We need a guide that keeps a 0.7 mm string on the back of a gloved thumb, between the knuckle and the end joint. The thumb measures 26 mm over the knit there, and 26.4 at the end joint that the guide must pass on its way; the knit gives a little. It will be glued to the knit. The string runs on to a hole 13.9 mm from the thumb's axis, 18 mm nearer the tip. It slides to and fro with every curl at under 1 N. If it snags at 23 N and turns by 60° here, it presses toward the thumb with 23 N. With the thumb straight, the string comes down to the guide at 38° from outside and leaves it at 14° toward the thumb, so a snag lifts the guide with 23 × (sin 38° − sin 14°) = 9 N. The string also slants sideways, by 17° before the guide and 3° after it, so the snag drags the guide round the thumb with 23 × (sin 17° + sin 3°) = 8 N. The wearer has it on for hours, indoors. 100 a year.

The guide has to stay put on a soft thumb and let the string slide, so I make it a full ring with an eyelet. It is printed in PLA, lying flat, so that the beads run round the thumb and carry the stretch when it is pushed on.

The bore is 26 mm, with a 0.4 mm lead-in that opens by 0.2 a side on the face that goes on first. The ring is 1.1 thick and 4.6 wide, which leaves the joints on both sides free to fold.

The eyelet's 2 mm hole gives a 0.7 mm string plenty of room. Its centre is 15.1 mm from the axis, so the hole just clears the ring's outside. The eyelet is 5.6 long with 1.1 of wall round the hole. On a curled thumb a snagged string presses it toward the thumb, so the 23 N goes through the ring into the finger. On a straight thumb it lifts the eyelet with 9 N, and the full ring holds that against the thumb's far side. The 8 N sideways comes to 8 × 15.1 / 13 = 9 N along the bore, which its 340 mm² of glue holds easily. Even with no support from the thumb at its sides, the ring bends beside the eyelet with 0.24 × 9 × 13.55 = 29 N mm. The sideways pull acts 1.55 outside the middle of the ring's wall and adds at most 8 × 1.55 / 2 = 6 N mm. Together that is 38 MPa in its section of 1.1 by 4.6, and PLA bears about 50 along the beads.

CAD program (FreeCAD, mm):

```python
"""Thumb band."""

import FreeCAD as App
import Part
from FreeCAD import Vector

PLAY = 0.2  # a side, on printed slides
LEAD_IN = 0.4
BANDS = {"Thumb band": 26}  # bores
BAND_W, BAND_T = 4.6, 1.1
EYE_D = 2
EYE_R = 2.1
EYE_L = 5.6
BAND_EYE_H = 1


def band_eye(size):
    return BANDS[size] / 2 + BAND_T + BAND_EYE_H


def eyelet(foot, centre):
    """The outline of an eyelet on the -X side, from radius foot out to its hole at radius centre."""
    a = Vector(-centre, -EYE_R, 0)
    b = Vector(-foot, -EYE_R, 0)
    c = Vector(-foot, EYE_R, 0)
    d = Vector(-centre, EYE_R, 0)
    return Part.Face(Part.Wire([
        Part.LineSegment(a, b).toShape(),
        Part.LineSegment(b, c).toShape(),
        Part.LineSegment(c, d).toShape(),
        Part.Arc(d, Vector(-centre - EYE_R, 0, 0), a).toShape(),
    ]))


def make_band(size):
    r = BANDS[size] / 2
    centre = band_eye(size)
    band = Part.makeCylinder(r + BAND_T, BAND_W)
    band = band.fuse(eyelet(r, centre).extrude(Vector(0, 0, EYE_L))).removeSplitter()
    band = band.cut(Part.makeCylinder(EYE_D / 2, EYE_L, Vector(-centre, 0, 0)))
    # the bore, with a lead-in on the side that goes on first
    top = EYE_L + 1
    profile = Part.Face(Part.makePolygon([
        Vector(0, 0, 0),
        Vector(r + PLAY, 0, 0),
        Vector(r, 0, LEAD_IN),
        Vector(r, 0, top),
        Vector(0, 0, top),
        Vector(0, 0, 0),
    ]))
    bore = profile.revolve(Vector(0, 0, 0), Vector(0, 0, 1), 360)
    return band.cut(bore)


result = make_band("Thumb band")
Part.show(result)
```
